We need the closing tray for the underside of a servo, 40.5 x 21 mm in plan and reaching up to a seam at z = 4.1 from the base. The case above has a rim, 38.44 x 18.94 mm, that comes down inside this part to z = 2.4 and holds the control board there. The board is 18.4 mm wide and 0.8 thick. Leave 1.0 mm under it for power transistors, paste and film; the transistors shed their heat into this part in bursts. The rim's corners are hollowed to a 3.03 mm radius round four M2 screws on 36 x 16.5 mm. Their pan heads, 4 mm across and 1.6 high, must not stand below the base. At one end a rubber grommet with a neck 5.9 x 3.1 mm and 1 mm long must be gripped, with the lead's middle at z = 2.7. Dry, dusty, vibrating. 3,000 a year.

Heat from the transistors has to leave through the floor, so this is aluminium, 6061-T6, milled and anodised. At 3,000 a year I'd rather not pay for a casting tool.

The floor is 0.6 mm thick, which puts the 1.0 mm of room under the board. Along each side a ledge 1 mm wide rises to 1.5 mm, just 0.1 below the board, so the board can't drop off the rim above. The walls are 1 mm.

Posts of 3 mm radius stand round the screws and fit the hollows in the upper rim. From below, open corner recesses 1.6 mm deep take the heads flush and leave 2.5 mm of metal under them. The grommet's notch is 5.6 x 2.8 mm, 0.3 mm smaller than the neck each way, so closing the case squeezes the rubber onto the lead. A 0.3 mm chamfer leads the rim in, and inside corners of 1.3 mm suit a small cutter.

The model, in build123d:

```python
"""Bottom case."""

from build123d import *

LENGTH, WIDTH, CORNER_R = 40.5, 21, 1
LOWER_SEAM = 4.1
EDGE = 0.2  # broken outer edge of the seam
LEAD_IN = 0.3  # at the tray's mouth, for the rim above
BASE_CHAMFER = 0.4
FINE_R = 1.3
SCREW_PITCH = (36, 16.5)
SCREW_HOLE_D = 2.2
RECESS_R = 2.3
RECESS_H = 1.6
WALL = 1
FLOOR = 0.6
POST_R = 3
LEDGE_Z = 1.5
LEDGE_W = 1
LEAD_Z = 2.7
NOTCH_W = 5.6
NOTCH_H = 2 * (LOWER_SEAM - LEAD_Z)


def level(z):
    return Plane.XY.offset(z)


def rim_at(shape, z):
    """The outer edges of the largest flat face at that height."""
    return shape.faces().filter_by(Plane.XY).filter_by_position(Axis.Z, z - 0.01, z + 0.01).sort_by(
        lambda face: face.bounding_box().diagonal)[-1].outer_wire().edges()


def mouth_at(shape, z):
    """The edges round the largest opening in the flat faces at that height."""
    faces = shape.faces().filter_by(Plane.XY).filter_by_position(Axis.Z, z - 0.01, z + 0.01)
    return max((wire for face in faces for wire in face.inner_wires()), key=lambda wire: wire.length).edges()


def body_outline():
    with BuildSketch() as sketch:
        RectangleRounded(LENGTH, WIDTH, CORNER_R)
    return sketch.sketch


def tray_outline(inset=0.0, ledge=0.0, corner=FINE_R):
    """The inside of the bottom case, round the four screw posts."""
    with BuildSketch() as sketch:
        Rectangle(LENGTH - 2 * (WALL + inset), WIDTH - 2 * (WALL + inset + ledge))
        with GridLocations(*SCREW_PITCH, 2, 2):
            Circle(POST_R + inset, mode=Mode.SUBTRACT)
        fillet(sketch.vertices(), corner)
    return sketch.sketch


def recess_outline():
    """The four open corners that take the screw heads."""
    with BuildSketch() as sketch:
        with GridLocations(*(p + 2 * RECESS_R for p in SCREW_PITCH), 2, 2):
            RectangleRounded(4 * RECESS_R, 4 * RECESS_R, RECESS_R)
    return sketch.sketch


with BuildPart() as case:
    extrude(body_outline(), LOWER_SEAM)
    chamfer(rim_at(case, LOWER_SEAM), EDGE)
    chamfer(rim_at(case, 0), BASE_CHAMFER)
    extrude(recess_outline(), RECESS_H, mode=Mode.SUBTRACT)
    # Tray with a ledge for the board along each side, and the grommet's notch
    for ledge, z in ((0, LEDGE_Z), (LEDGE_W, FLOOR)):
        with BuildSketch(level(z)):
            add(tray_outline(ledge=ledge))
        extrude(amount=LOWER_SEAM - z, mode=Mode.SUBTRACT)
    chamfer(mouth_at(case, LOWER_SEAM), LEAD_IN)
    with Locations((LENGTH / 2 - WALL / 2, 0, LEAD_Z)):
        Box(2 * WALL, NOTCH_W, NOTCH_H, mode=Mode.SUBTRACT)
    with GridLocations(*SCREW_PITCH, 2, 2):
        Hole(SCREW_HOLE_D / 2)

result = case.part
```
